A servo motor's rotor core is a stack 46 mm high, made of 128 equal sheets with their coat and bond. Please design the sheet; all sizes are from the shaft's axis.

The shaft is 22.04 mm in diameter, and retaining compound fills the fit. A key 5 mm wide reaches out to radius 13. Ten magnets are bonded round the core: each is 10.4 mm wide, with its flat back 17.4 mm from the axis, the back's two long edges chamfered 0.2 mm, and its curved face at radius 21.4. The sheet has to space them evenly while the bond sets. A glass band holds them against centrifugal force.

Peak torque is 8.5 N m and top speed 6,000 rpm. The core carries the magnets' flux. Volume: 2,560,000 sheets a year.

At 2.56 million a year this is work for a progressive die: one station punches the keyed bore, the next blanks the outline. M270-35A, 0.35 mm thick, carries the flux with little loss, and a phosphate coat insulates each sheet from the next.

The outline has ten flats at 17.4 mm, since the magnets have flat backs. Nibs 0.7 mm high part the flats and leave each magnet 0.1 mm a side, enough to space it without jamming. They needn't carry the torque: 8.5 N m is 49 N on each magnet, or 0.1 MPa over its 10 × 46 mm bond between the chamfers.

The bore is 22.1 mm, which leaves 0.06 mm on the diameter for the compound. The keyway reaches radius 13.3, clear of the key's top, and 4.1 mm of steel remains between it and the flat above. The outline's corners are rounded to 0.25 mm to spare the punch.

CAD program (OpenSCAD, mm):

```openscad
// Rotor lamination.

$fn = 180;

SHEET_T = 0.35;
SLOT_R = 0.5;
POLES = 10;
MAGNET_SEAT = 17.4;
MAGNET_W = 10.4;
NIB_H = 0.7;
CORE_BORE = 22;
CORE_PLAY = 0.1;
KEY_W = 5;
KEYWAY_H = 2.3;

function turn(point, angle) =
    let (c = cos(angle), s = sin(angle))
    [point[0] * c - point[1] * s, point[0] * s + point[1] * c];

// Ten magnet seats with a nib between each two.
function rotor_corners() =
    let (
        y = MAGNET_W / 2 + 0.1,
        seat = [
            [MAGNET_SEAT + NIB_H, -y],
            [MAGNET_SEAT, -y],
            [MAGNET_SEAT, y],
            [MAGNET_SEAT + NIB_H, y]
        ]
    )
    [for (k = [0 : POLES - 1], p = seat) turn(p, 360 * k / POLES)];

// Rounds the inner corners, then the outer ones.
module fillet(r) {
    offset(r = r) offset(delta = -r)
        offset(r = -r) offset(delta = r)
            children();
}

module rectangle_rounded(w, h, r) {
    translate([0, -h / 2])
        offset(r = r)
            translate([r, r])
                square([w - 2 * r, h - 2 * r]);
}

module keyed_bore(d, play = 0) {
    circle(r = (d + play) / 2);
    rectangle_rounded(d / 2 + KEYWAY_H, KEY_W + 0.04, 0.25);
}

linear_extrude(height = SHEET_T)
    difference() {
        fillet(SLOT_R / 2) polygon(rotor_corners());
        keyed_bore(CORE_BORE, CORE_PLAY);
    }
```
